One sprung arm carries each wheel drive of a four-wheeled robot. The left and right drives are mirror images; one part for all corners is wanted, 160 a year.

Datum: the wheel's axle, x horizontal along the arm.
- Pivot: 20 mm pin at x = -120, in two flanged bushes of PTFE-lined bronze, 15 mm long and 23 mm outside with 1.5 mm flanges, between lugs 43.3 mm apart.
- Reducer: 90 mm square flange, 80 mm spigot, four M6 threads on a 100 mm circle, face 26.65 mm from the inner lug.
- Bearing housing: 118 mm flange on the same screws, 80 mm spigot, face 41.65 mm from that lug.
- A 40 mm buffer, 45 long, hangs at x = 15 from a ceiling 104.4 above the axle.
- A 12 mm post at x = 82, 21.65 mm from the inner lug, carries a 30 mm spring that seats 15 above the axle and presses down with up to 0.4 kN. Its stops lie 26.5 above and 22 below the axle.
- Loads: 2.5 kN upward at the wheel, 150 N m of drive torque. The wheel's middle lies 108.65 mm from the inner lug, and as the wheel turns, its contact with the floor wanders up to 33 mm to either side of that middle. Its rollers stand at 45°, so at that torque the floor, 101.6 mm below the axle, pushes it with 150 / 0.1016 = 1,480 N along the robot and as much sideways.

Reducer and bearing housing face each other 15 mm apart, so the arm is a 40 mm plate with a 92 mm square pocket, 25 mm deep, that leaves a 15 mm web. Four long screws clamp housing, web and reducer together, and one 80 mm bore centres both spigots.

The buffer sits only 15 mm beyond the axle. Of 2.5 kN at the wheel and 0.4 kN from the spring, the pivot therefore takes just (2.5 × 15 + 0.4 × 67) / 135 = 0.48 kN of upright load. The drive torque adds up to 150 / 0.135 = 1,100 N there, and the floor's push 1,480 N along the arm, but the upright bending fades toward the pin, so the arm can taper toward it. The body rises to 59.4 mm to meet the buffer, which leaves 13.4 mm of wall over the pocket.

The twist does not fade. The wheel's middle lies 87 mm outside the arm's, and its contact with the floor up to 33 mm further, so 2.5 kN twists the arm with up to 2.5 × 120 = 300 N m, all the way to the pin. At full drive the floor's sideways push adds 1.48 × 101.6 = 150 N m, and both pushes bend the arm sideways with 1.48 × (120 + 120) = 355 N m at the pin. Together that is √(450² + 355²) = 573 N m, or 23 kN on each bush, as their middles lie 25 mm apart. The pivot's upright load and the push along the arm add about 1 kN to the outer one. On 20 × 15 mm these 24 kN give 80 MPa, and PTFE-lined bronze bears about 140 MPa at such slow, small swings. The taper still leaves 32 × 40 mm of metal beside the bushes, where the sideways bending makes 42 MPa, far below the yield of 7075.

The outline is the same above and below the axle. Turned over, the arm fits the other side, so one part serves all four corners. The tail is 30 mm high, which leaves 11.5 and 7 mm to the stops. Its 15 mm hole gives the 12 mm post room to tilt.

7075 keeps this mass light and mills quickly: outline and bores in one set-up, the pocket in a second, the post's hole in a third.

The model, in FreeCAD:

```python
"""Swing arm. The same both ways up."""

import math
import FreeCAD as App
import Part
from FreeCAD import Vector

DECK_Z = 216
SHELL_T = 4
TOP_Z = DECK_Z - SHELL_T
TOP_T = 6
UNDER_Z = TOP_Z - TOP_T
WHEEL_D = 203.2
AXLE_Z = WHEEL_D / 2
ARM_X, ARM_T, GEAR_X, GEAR_FLANGE, GEAR_PCD, SPIGOT_D = 118, 40, 143, 90, 100, 80
PIVOT = 120
BUSH_D = 23
BUFFER_H = 45
ARM_H = UNDER_Z - BUFFER_H - AXLE_Z
SPRING_AT = 82
TAIL_H = 15
TAIL_L = 100
CLEARANCE = {3: 3.4, 4: 4.5, 5: 5.5, 6: 6.6, 8: 9, 10: 11}


def level(z):
    return App.Placement(Vector(0, 0, z), App.Rotation())


def ring(pcd, count, start=0):
    angles = [math.radians(start + 360 * k / count) for k in range(count)]
    return [(pcd / 2 * math.cos(a), pcd / 2 * math.sin(a)) for a in angles]


def shape(corners):
    """A face from corners (x, y, radius)."""
    points = [Vector(x, y, 0) for x, y, r in corners]
    arcs = []
    for k, p in enumerate(points):
        r = corners[k][2]
        a = (points[k - 1] - p).normalize()
        b = (points[(k + 1) % len(points)] - p).normalize()
        half = a.getAngle(b) / 2
        reach = r / math.tan(half)
        middle = p + (a + b).normalize() * (r / math.sin(half) - r)
        arcs.append((p + a * reach, middle, p + b * reach))
    edges = []
    for k, arc in enumerate(arcs):
        edges.append(Part.Arc(*arc).toShape())
        edges.append(Part.LineSegment(arc[2], arcs[(k + 1) % len(arcs)][0]).toShape())
    return Part.Face(Part.Wire(edges))


def oblong(w, h, r):
    return shape([(sx * w / 2, sy * h / 2, r) for sx, sy in ((-1, -1), (1, -1), (1, 1), (-1, 1))])


def spun(points):
    """A solid from (r, z) corners, turned about Z."""
    corners = [Vector(r, 0, z) for r, z in points]
    face = Part.Face(Part.makePolygon(corners + corners[:1]))
    return face.revolve(Vector(0, 0, 0), Vector(0, 0, 1), 360)


def holes(body, on, points, d, depth, sink=0):
    """Round holes into a plane, with a 90 degree countersink."""
    if sink:
        mouth = [(sink / 2, 0.5), (sink / 2, 0), (d / 2, (d - sink) / 2)]
    else:
        mouth = [(d / 2, 0.5)]
    for x, y in points:
        tool = spun([(0, 0.5), *mouth, (d / 2, -depth), (0, -depth)])
        tool.Placement = on * App.Placement(Vector(x, y, 0), App.Rotation())
        body = body.cut(tool)
    return body


GEAR_SCREWS = ring(GEAR_PCD, 4, 45)
POCKET_W, POCKET_R, POCKET_DEPTH, POST_HOLE = GEAR_FLANGE + 2, 8, GEAR_X - ARM_X, 15


def arm_outline():
    half = [(TAIL_L, TAIL_H, 3), (58, TAIL_H, 8), (58, ARM_H, 14), (-52, ARM_H, 20), (-PIVOT - 22, 17, 20)]
    return shape([*half, *[(x, -y, r) for x, y, r in reversed(half)]])


p = arm_outline().extrude(Vector(0, 0, ARM_T))
p = p.cut(oblong(POCKET_W, POCKET_W, POCKET_R).extrude(Vector(0, 0, POCKET_DEPTH)))
p = holes(p, level(ARM_T), [(0, 0)], SPIGOT_D, ARM_T, sink=SPIGOT_D + 1)
p = holes(p, level(ARM_T), [(-PIVOT, 0)], BUSH_D, ARM_T, sink=BUSH_D + 1)
p = holes(p, level(ARM_T), GEAR_SCREWS, CLEARANCE[6], ARM_T - POCKET_DEPTH)
side = App.Placement(Vector(0, -TAIL_H, 0), App.Rotation(Vector(1, 0, 0), 90))
p = holes(p, side, [(SPRING_AT, ARM_T / 2)], POST_HOLE, 2 * TAIL_H)

result = p
Part.show(result)
```
